Each side of a robot's forearm has a small toothed belt that drives the wrist. Both sides look the same from outside, so one part should serve for both: 1,000 a year.

Its job is to keep fingers and cardboard dust off the belt and to close the openings in the casting. Put the origin on the wrist axis, on the flat side face, with x pointing to the hand. A belt pulley, Ø32.2 with its belt, turns at the origin, and one of Ø32 at (−95, −21). Their shafts end 20 mm above the face. Round the wrist axis, a bearing cap of Ø85 stands up to 7.5 mm above one side's face, and a reducer of Ø80 up to 10 mm above the other's, screw heads included. The openings lie at x −162 to −137, y ±30, and at x −123 to −73, y ±43, and are joined from y −4 to 29. M3 threads are at (−154, ±45.5) and (−42, ±42). The face has a radius of 48 round the wrist axis.

One part fits both sides because its outline and screws are symmetrical about the forearm's middle line. The outline wraps a 47 mm radius at the wrist and two of 12 mm at (−158, ±39), which takes in the openings.

It is 24 mm high with a 2.4 mm wall. That leaves 1.6 mm over the turning shaft ends. The sides lean inwards by 9 mm in all, and the elbow end slopes back by another 56. The shell therefore leaves a plain two-plate mould without slides.

At 1,000 a year a mould in ABS pays, and gives a white face that wipes clean.

Four scallops sink the M3 heads into the sides. Each head bears on the 6.6 mm collar of a metal sleeve, pressed into a 4.72 mm hole in a 3 mm land, so that tightening doesn't crush the plastic. The bosses behind them run into the wall with half its thickness as radius.

The model, in CadQuery:

```python
"""Forearm cover."""

import math
import cadquery as cq


def polar(radius, angle, about=(0, 0)):
    return about[0] + radius * math.cos(math.radians(angle)), about[1] + radius * math.sin(math.radians(angle))


OUTLINE = [(-158, -39, 12), (0, 0, 47), (-158, 39, 12)]  # circles: x, y, radius
LOW = (0, 2)  # the circles that are drawn back towards the top
WALL = 2.4
ROWS = [(0, 0, 0), (8, 0.5, 4), (15, 1.5, 18), (20, 3.2, 36), (23, 6, 50), (24, 9, 56)]  # height, inset, back
SCREWS = [((x, way * z), way * 90) for x, z in ((-154, 45.5), (-42, 42)) for way in (-1, 1)]
SCREW_HEAD = 5.5

COVER_LAND = 3  # at a cover screw
COVER_SLEEVE = 4.8
SLEEVE_GRIP = 0.08
NOTCH_PLAY, BOSS_WALL, BOSS_SHIFT, NOTCH_DRAFT, NOTCH_TOP = 0.8, 1.6, 1, 2, 45


def arcs(outline, inset=0):
    """Start, middle and end of the arc on each circle of an outline."""
    circles = [(u, v, r - inset) for u, v, r in outline]
    heading = [
        math.atan2(b[1] - a[1], b[0] - a[0]) + math.asin((a[2] - b[2]) / math.hypot(b[0] - a[0], b[1] - a[1]))
        for a, b in zip(circles, circles[1:] + circles[:1])
    ]
    found = []
    for k, (u, v, r) in enumerate(circles):
        turn = (heading[k] - heading[k - 1]) % (2 * math.pi)
        angles = [heading[k - 1] + turn * share for share in (0, 0.5, 1)]
        found.append([(u + r * math.sin(a), v - r * math.cos(a)) for a in angles])
    return found


def loop(outline, level=0, inset=0):
    (start, middle, end), *others = arcs(outline, inset)
    path = cq.Workplane("XY", origin=(0, 0, level)).moveTo(*start).threePointArc(middle, end)
    for start, middle, end in others:
        path = path.lineTo(*start).threePointArc(middle, end)
    return path.close().val()


def drawn_back(back):
    return [(u + back * (k in LOW), v, r) for k, (u, v, r) in enumerate(OUTLINE)]


def cover_loft(wall=0):
    """A cover's outside, or with wall the room in it; the rim lies on z = 0."""
    height, sections = ROWS[-1][0], []
    for z, inset, back in ROWS:
        rise = z / height
        sections.append(loop(drawn_back(back), z - wall * rise, inset + wall * (1 - 0.7 * rise**4)))
    return cq.Workplane(obj=cq.Solid.makeLoft(sections))


def cover_outside():
    """The cover with the scallops that the screw heads lie in."""
    r = SCREW_HEAD / 2 + NOTCH_PLAY
    widening = (NOTCH_TOP - COVER_LAND) * math.tan(math.radians(NOTCH_DRAFT))
    outside = cover_loft()
    for p, way in SCREWS:
        outline = [(*p, r), (*polar(16, way, p), r + 2)]
        notch = cq.Solid.makeLoft([loop(outline, COVER_LAND), loop(outline, NOTCH_TOP, -widening)], True)
        outside = outside.cut(cq.Workplane(obj=notch))
    return outside


def cover_room():
    """The boss behind each scallop blends into the wall with half the wall's thickness"""
    r = SCREW_HEAD / 2 + NOTCH_PLAY + BOSS_WALL + BOSS_SHIFT
    end_r = r + NOTCH_TOP * math.tan(math.radians(NOTCH_DRAFT))
    room = cover_loft(WALL)
    for p, way in SCREWS:
        x, y = polar(BOSS_SHIFT, way, p)
        boss = cq.Workplane(obj=cq.Solid.makeCone(r, end_r, NOTCH_TOP + 1, cq.Vector(x, y, -1)))
        # the cone's seam faces away from the room
        room = room.cut(boss.rotate((x, y, 0), (x, y, 1), way))
    return room.faces("%CONE").edges().filter(lambda e: e.Center().z > 0.01).fillet(WALL / 2)


pins = (
    cq.Workplane("XY")
    .pushPoints([p for p, _ in SCREWS])
    .circle((COVER_SLEEVE - SLEEVE_GRIP) / 2)
    .extrude(COVER_LAND)
)

result = cover_outside().cut(cover_room()).cut(pins)
```
